A seeding robot lays drip tape from a reel. This part leads the flat tape, 25 mm wide (16 mm in bore when filled), from above the tool frame down to the soil and out to the rear.

- Two crossbars carry it on their rear faces, which are in line. Measured down from the top of the upper bar, they cover 0 to 50 mm and 130 to 170 mm.
- At work the soil lies 405 mm below the same datum.
- The tape comes off the front of a roll, 440 mm across when full and 50 mm when empty. There are two reels, each with its own guide: their axes lie 300 and 465 mm above the datum, 325 mm behind the crossbars' rear faces, and the tape leaves them up to 192 and 265 mm to one side of the guide.
- The tape leaves level, to the rear, at most 70 mm above the soil. The part itself stays at least 30 mm clear of it.
- No bend in the tape tighter than a 75 mm radius.
- Row units leave a gap about 85 mm wide for it.
- Tape runs through at up to 3.8 km/h, with dust and wet soil about.
- 100 a year.

A closed tube keeps the tape from wandering sideways or catching on the row units, which an open roller would allow. It also needs no moving part near the soil.

The tube is 32 mm outside with a 2 mm wall. The flat tape, π × 16 / 2 = 25 mm wide, has 28 mm inside, and the part fills little of the 85 mm gap.

From the upper bar's top it runs straight down for 250 mm, past both crossbars, so it can be welded to each. A quarter turn of 100 mm radius follows, then 70 mm straight to the rear. Pulled tape lies on the inside of the bend, at 100 - 14 = 86 mm radius, above the 75 allowed.

A plain cut mouth would miss that need. From the lower reel, nearly empty, the tape comes from 284 mm behind and 192 mm aside over 300 mm of height, so it would lean by about 49° and bend round the tube's cut edge, which can slit it. So a trumpet is welded on above the upper bar, its bore opening on a 75 mm radius through 55°: 61 mm high and 92 mm wide inside. The tape meets it above the datum, where it leans by about 51°, and so touches down 5 mm inside the rim. The trumpet stands ahead of the row units, so only the tube has to fit their 85 mm gap.

The outlet's centre is 350 mm below the datum, or 55 mm above the soil, with 39 mm under the tube.

One bend in S235 tube needs only a standard former, and the steel welds to the frame. The trumpet is spun from 2 mm steel sheet and welded to the tube before the tube goes on the frame; the seam is ground flush inside, so that it can't scratch the tape.

The part in FreeCAD (millimetres):

```python
"""Tape guide. z points down from the top of the upper bar, and x to the rear."""

import math

import FreeCAD as App
import Part
from FreeCAD import Vector

GUIDE_D = 32
GUIDE_WALL = 2
GUIDE_R = 100
GUIDE_DROP = 250
GUIDE_RUN = 70
FLARE_R = 75  # the tape's tightest bend
FLARE_ANGLE = 55
d = GUIDE_D
wall = GUIDE_WALL
first = GUIDE_DROP
radius = GUIDE_R
second = GUIDE_RUN

ring = Part.makeFace(
    [Part.Wire(Part.makeCircle(d / 2)), Part.Wire(Part.makeCircle(d / 2 - wall))],
    "Part::FaceMakerBullseye",
)
drop = ring.extrude(Vector(0, 0, first))
bend = ring.translated(Vector(0, 0, first)).revolve(Vector(radius, 0, first), Vector(0, 1, 0), 90)
run = ring.rotated(Vector(0, 0, 0), Vector(0, 1, 0), 90)
run = run.translated(Vector(radius, 0, first + radius)).extrude(Vector(second, 0, 0))

# the trumpet, on which the tape bends as it comes in from the reel
centre = Vector(d / 2 - wall + FLARE_R, 0, 0)


def flare_point(r, angle):
    a = math.radians(180 + angle)
    return centre + Vector(r * math.cos(a), 0, r * math.sin(a))


inside = [flare_point(FLARE_R, a) for a in (0, FLARE_ANGLE / 2, FLARE_ANGLE)]
outside = [flare_point(FLARE_R - wall, a) for a in (0, FLARE_ANGLE / 2, FLARE_ANGLE)]
profile = Part.Wire([
    Part.Arc(*inside).toShape(),
    Part.makeLine(inside[2], outside[2]),
    Part.Arc(*reversed(outside)).toShape(),
    Part.makeLine(outside[0], inside[0]),
])
trumpet = Part.Face(profile).revolve(Vector(0, 0, 0), Vector(0, 0, 1), 360)

result = drop.multiFuse([bend, run, trumpet]).removeSplitter()
Part.show(result)
```
